- Carries the plus and minus bars of a drone's 58 V supply over an aluminium plate and insulates them from it and from each other.
- Datum: middle of the pair, on the plate.
- Bars: copper, 142 × 18 × 3 mm, parallel, centrelines 24 mm apart, undersides 10 mm up.
- Each bar has seven M5 nuts pressed into its underside at 18 mm pitch. They are 8.7 mm across and 2 mm high; screw tips may reach 5 mm below the bar.
- Each bar has a 4.5 mm hole 66 mm to either side of the middle.
- The plate has 4.5 mm holes 45 mm to either side, on the line between the bars, open from below.
- Cable lugs sit on the bars; the lowest leads cross the line between the bars 21 mm above the plate.
- 330 A at peak, constant vibration.
- 100 a year.

A loose lug or a dropped washer must not bridge the bars, so the block is a floor, supports and a dividing wall in one. Printed PA12 insulates and lets all the small posts grow from one base without a mould.

The base is 142 × 42 × 2 mm, as large as the pair of bars. Fourteen cups, 13 mm outside and 10 mm inside, hold the bars up right beside each terminal. Each cup takes its nut and screw tip, with 3 mm left above its closed floor, so no screw can reach the plate.

Between the bars stands a wall 2 mm thick and 20 mm high, which is 7 mm above the copper and higher than the screw heads.

Four posts with 2.8 mm holes take self-tapping screws through the bars. Two more, on the wall's line, are screwed from below; their holes stop 1.5 mm short of the top.

The model, in CadQuery:

```python
"""Busbar block. It insulates both bars from the bottom plate, and a wall parts them."""

import cadquery as cq

BUSBAR = (142, 18, 3)
BUSBAR_Y = {"plus": 16, "minus": 40}
BUSBAR_LIFT = 10
TERMINAL_PITCH, TERMINAL_COUNT = 18, 7
BUSBAR_SCREWS = [(-66, 0), (66, 0)]
BLOCK_AT = (0, sum(BUSBAR_Y.values()) / 2)
BLOCK_SCREWS = [(-45, 0), (45, 0)]
UP = (True, True, False)


def rod(points, z, d, length):
    """Cylinders that start at the points, at height z, and run up."""
    return cq.Workplane("XY", origin=(0, 0, z)).pushPoints(points).circle(d / 2).extrude(length)


def about(centre, points):
    return [(centre[0] + x, centre[1] + y) for x, y in points]


TERMINALS = [((k - (TERMINAL_COUNT - 1) / 2) * TERMINAL_PITCH, 0) for k in range(TERMINAL_COUNT)]

lanes = [(0, y - BLOCK_AT[1]) for y in BUSBAR_Y.values()]
terminals, screws = ([p for lane in lanes for p in about(lane, places)] for places in (TERMINALS, BUSBAR_SCREWS))

base = (
    cq.Workplane("XY")
    .box(BUSBAR[0], lanes[1][1] - lanes[0][1] + BUSBAR[1], 2, centered=UP)
    .edges("|Z")
    .fillet(3)
    .union(cq.Workplane("XY").box(BUSBAR[0], 2, BUSBAR_LIFT + 10, centered=UP))
    .union(rod(terminals, 0, 13, BUSBAR_LIFT))
    .union(rod(screws + BLOCK_SCREWS, 0, 8, BUSBAR_LIFT))
    .cut(rod(terminals, 2, 10, BUSBAR_LIFT))
    .cut(rod(screws, 2, 2.8, BUSBAR_LIFT))
    .cut(rod(BLOCK_SCREWS, 0, 2.8, BUSBAR_LIFT - 1.5))
)

result = base
```
